Over each roller track of a scissor lift goes a guard that stops the roller from leaving it. Datum: the centreline of the 50 mm wide beam beside the track, at the guard's mid-length.

- The beam's top, 2 mm above the roller, is tapped M6 at x ±80 and ±190.
- The roller is 30 mm wide and begins 38 or 43 mm from the centreline. Its centre travels from x -216 to 221. A hoist that snatches at the table can lift it with 1.4 kN.
- Two M12 x 1 proximity switches must look down on the roller at its end positions.
- A bearing block 70 mm long stands on the beam at x 23, reaching 20 mm toward the track.
- A 15 mm thick prop, 57 to 72 mm out, hinges there 28 mm above the beam. It swings down into the track as far as x -176. Stowed toward +x, its underside lies 8 mm above the beam and needs a rest.

180 a year.

Everything here can be done by one flat strip screwed to the beam and reaching out over the roller. It is S355, 490 x 92 mm, laser-cut.

The stowed prop settles the thickness: at 8 mm the strip's top is the prop's rest. Lifting is a mild load. At its narrowest, beside the bearing block, the strip is 28 mm wide, and the screws that hold it down there are 160 mm apart: 1,400 x 160 / 4 = 56 N m, or about 190 MPa at most. S355 yields at 355.

Two cut-outs shape the rest. One, from x -187 to 48 along the free edge, lets the prop swing down with about 11 mm to spare at its toe. The other leaves 7 mm round the bearing block, which is welded and may stand slightly off. All corners have a 4 mm radius.

The switches screw into tapped holes at x ±215, 47 mm out, over the roller near both ends of its travel. Four 6.6 mm holes take the M6 screws, so the guard comes off when the scissor does.

The part in CadQuery (millimetres):

```python
"""Keeper. Holds a roller in its track; the screws lie on x. Tapped M12 x 1 for the end switches, and notched for the prop and its block."""

import cadquery as cq

WIDTH = 1400
SKIN = 6
SIDE_Y = WIDTH / 2
INSIDE_Y = SIDE_Y - SKIN
BOX_W = 50
BOX_Y = INSIDE_Y - BOX_W / 2
TRACK_X = 512
KEEPER_L, KEEPER_W, KEEPER_T, KEEPER_EDGE, KEEPER_NOTCH = 490, 92, 8, 23, (-187, 48, 55)
KEEPER_SCREWS, SWITCH_HOLES = (-190, -80, 80, 190), [(-215, 47), (215, 47)]
PROP_X = 535
PROP_BLOCK_L = 70
PROP_BLOCK_T = 45
PROP_BLOCK_ROOM = 7
PROP_BLOCK_Y = INSIDE_Y - PROP_BLOCK_T
CLEARANCE = {3: 3.4, 4: 4.5, 5: 5.5, 6: 6.6, 8: 9, 10: 11, 12: 13.5}


x, half = PROP_X - TRACK_X, PROP_BLOCK_L / 2 + PROP_BLOCK_ROOM
bottom, top = -KEEPER_EDGE, KEEPER_W - KEEPER_EDGE
notch_x0, notch_x1, notch_y = KEEPER_NOTCH
prop_y = BOX_Y - PROP_BLOCK_Y + PROP_BLOCK_ROOM

outline = [
    (-KEEPER_L / 2, bottom),
    (x - half, bottom),
    (x - half, prop_y),
    (x + half, prop_y),
    (x + half, bottom),
    (KEEPER_L / 2, bottom),
    (KEEPER_L / 2, top),
    (notch_x1, top),
    (notch_x1, notch_y),
    (notch_x0, notch_y),
    (notch_x0, top),
    (-KEEPER_L / 2, top),
]

keeper = (
    cq.Workplane("XY")
    .polyline(outline)
    .close()
    .extrude(KEEPER_T)
    .edges("|Z")
    .fillet(4)
    .faces(">Z")
    .workplane(origin=(0, 0, 0))
    .pushPoints([(x, 0) for x in KEEPER_SCREWS])
    .hole(CLEARANCE[6])
    .pushPoints(SWITCH_HOLES)
    .hole(12)
)

result = keeper
```
